- Carries suction air sideways from a sack gripper's suction head to its hose, and is clamped between the head and the lift above.
- Datum: the head's centre; y runs along the beam.
- Below: the head's 44 mm air way at the centre, with a face seal 58 mm across round it.
- Above: two spacers, 120 × 25.4 mm, at y ±78.
- Four M8 screws pass upright at x ±22, y ±78. Round each stands a 15.9 mm tube that bears the clamping force and is sealed in at both ends.
- Above, at y −255: the hose's spigot, with a 50 mm pilot and a 56 mm collar.
- Nowhere may the air way be tighter than a 44 mm bore.
- Pressure: 350 mbar below the air outside. Must be airtight.
- The ends take push-in plugs, 14 mm deep.
- 1,000 a year.

A closed profile is duct and structure in one. The 76.2 × 50.8 mm section in 6061 has 63 mm of flat between its corners, enough for the 58 mm seal and the 56 mm collar.

The tight place is between the two tubes nearest the hose. Inside the 3.175 mm walls, (69.9 − 31.8) × 44.5 leaves about 1,690 mm², against 1,520 for a 44 mm bore.

The length comes from the ends. The beam runs from y −305 to 115, so a plug stops 11 mm short of the spigot's opening at one end and 15 mm short of the tubes at the other.

The profile is sawn to 420 mm. Milling adds the 44 mm air way below, a 50.2 mm hole for the spigot, and 16 mm holes through both walls for the tubes. It is left bare, since spigot and tubes are welded in. Two shallow grooves run along each side.

CAD program (CadQuery, mm):

```python
"""Vacuum beam. The origin is at the profile's mid-height, straight above the head's centre; z points up to the lift."""

import cadquery as cq

HOSE_TAIL = 50
STACK_SCREWS = (44, 156)
BEAM, BEAM_ENDS, SPIGOT_AT, AIR_WAY = (76.2, 50.8, 3.175), (-305, 115), -255, 44
BEAM_R = 6.35
BEAM_GROOVES = (4, 1, 20)  # along both sides: width, depth, spacing
STRUT_HOLE = 16
SPIGOT = (56, HOSE_TAIL, 44)  # collar, neck, height

width, height, wall = BEAM
groove, depth, spacing = BEAM_GROOVES
length = BEAM_ENDS[1] - BEAM_ENDS[0]
profile = cq.Workplane("XZ", origin=(0, BEAM_ENDS[1], 0))

outside = profile.rect(width, height).extrude(length).edges("|Y").fillet(BEAM_R)
inside = (
    profile.rect(width - 2 * wall, height - 2 * wall)
    .extrude(length)
    .edges("|Y")
    .fillet(BEAM_R - wall)
)
beam = outside.cut(inside)

for side in (1, -1):
    for z in (spacing / 2, -spacing / 2):
        beam = beam.cut(
            profile.polyline(
                [
                    (side * width / 2, z + groove / 2),
                    (side * (width / 2 - depth), z),
                    (side * width / 2, z - groove / 2),
                ]
            )
            .close()
            .extrude(length)
        )

top = cq.Workplane("XY", origin=(0, 0, height / 2))
bottom = cq.Workplane("XY", origin=(0, 0, -height / 2))

struts = (
    top.rect(*STACK_SCREWS, forConstruction=True)
    .vertices()
    .circle(STRUT_HOLE / 2)
    .extrude(-height)
)
spigot = top.center(0, SPIGOT_AT).circle((SPIGOT[1] + 0.2) / 2).extrude(-(wall + 1))
air_way = bottom.circle(AIR_WAY / 2).extrude(wall + 1)

result = beam.cut(struts).cut(spigot).cut(air_way)
```
